- At the back of a servo motor a nut turns at 2,600 rpm in the same room as loose wires. This part keeps them apart.
- Datum: the resolver stator's back face, z = 0, positive rearward.
- Resolver stator: standing still, neck 48 mm in diameter, free for 3 mm in front of the back face. Clamps begin there.
- Turning parts: an 18 mm hexagon nut and the shaft's end, up to z = 6.5.
- Motor cover: its inside lies at z = 13.5 on the axis and 12.8 at 24 mm radius. It is fitted afterwards.
- It must go on and off by hand, and vibration mustn't free it.
- About 120 °C. One per motor, 5,000 a year.

Nothing loads this part but a wire leaning on it, so stretch can hold it until the motor is closed and warm; from then on the cover keeps it in place. Silicone stands the 120 °C and is pressed in one piece, with no screws near the winding.

- The skirt is 47.4 mm inside on the 48 mm neck, a grip of 0.3 mm a side. It is 2.5 mm long and stays 0.5 mm off the clamps.
- That grip is for a cool motor. Silicone grows by about 0.00025 per kelvin, so from 20 to 120 °C the skirt widens by 47.4 × 0.00025 × 100 = 1.2 mm and the steel neck by only 0.06 mm. The hot skirt is loose by about 0.26 mm a side.
- A ledge rests on the resolver's back face and sets the height.
- The roof's inside is at z = 9, which leaves 2.5 mm over the shaft's end. The roof is 2 mm thick.
- The top is at z = 11. Near its edge the cover stands 1.9 mm away, less than the skirt's 2.5 mm, so the cap can't leave the neck once the motor is closed. Hot, the cap is 0.3 mm taller and the gap about 1.6 mm, so a loose skirt stays on too.

CAD program (CadQuery, mm):

```python
"""Resolver cap. Its ledge lies on the resolver's back at z = 0, and its skirt grips the neck; the cover stands too close for it to come off."""

import cadquery as cq

LEAD_IN = 0.5
RESOLVER_NECK_D = 48
CAP_H, CAP_T, CAP_SKIRT, CAP_LEDGE, CAP_GRIP = 11, 2, 2.5, 1.5, 0.3  # keeps the leads off the turning nut

neck, inside = RESOLVER_NECK_D / 2, RESOLVER_NECK_D / 2 - CAP_LEDGE
outside = [(neck + CAP_T, -CAP_SKIRT), (inside + CAP_T, CAP_H), (0, CAP_H)]
hollow = [(0, CAP_H - CAP_T), (inside - 0.5, CAP_H - CAP_T), (inside, 0), (neck - CAP_GRIP, 0), (neck - CAP_GRIP, LEAD_IN - CAP_SKIRT), (neck - CAP_GRIP + LEAD_IN, -CAP_SKIRT)]
cap = (
    cq.Workplane("XZ")
    .polyline(outside + hollow)
    .close()
    .revolve(360, (0, 0), (0, 1))
    .edges("%CIRCLE")
    .filter(lambda e: e.Center().z > CAP_H / 2)  # the top's rim, outside and inside
    .fillet(CAP_T)
)

result = cap
```
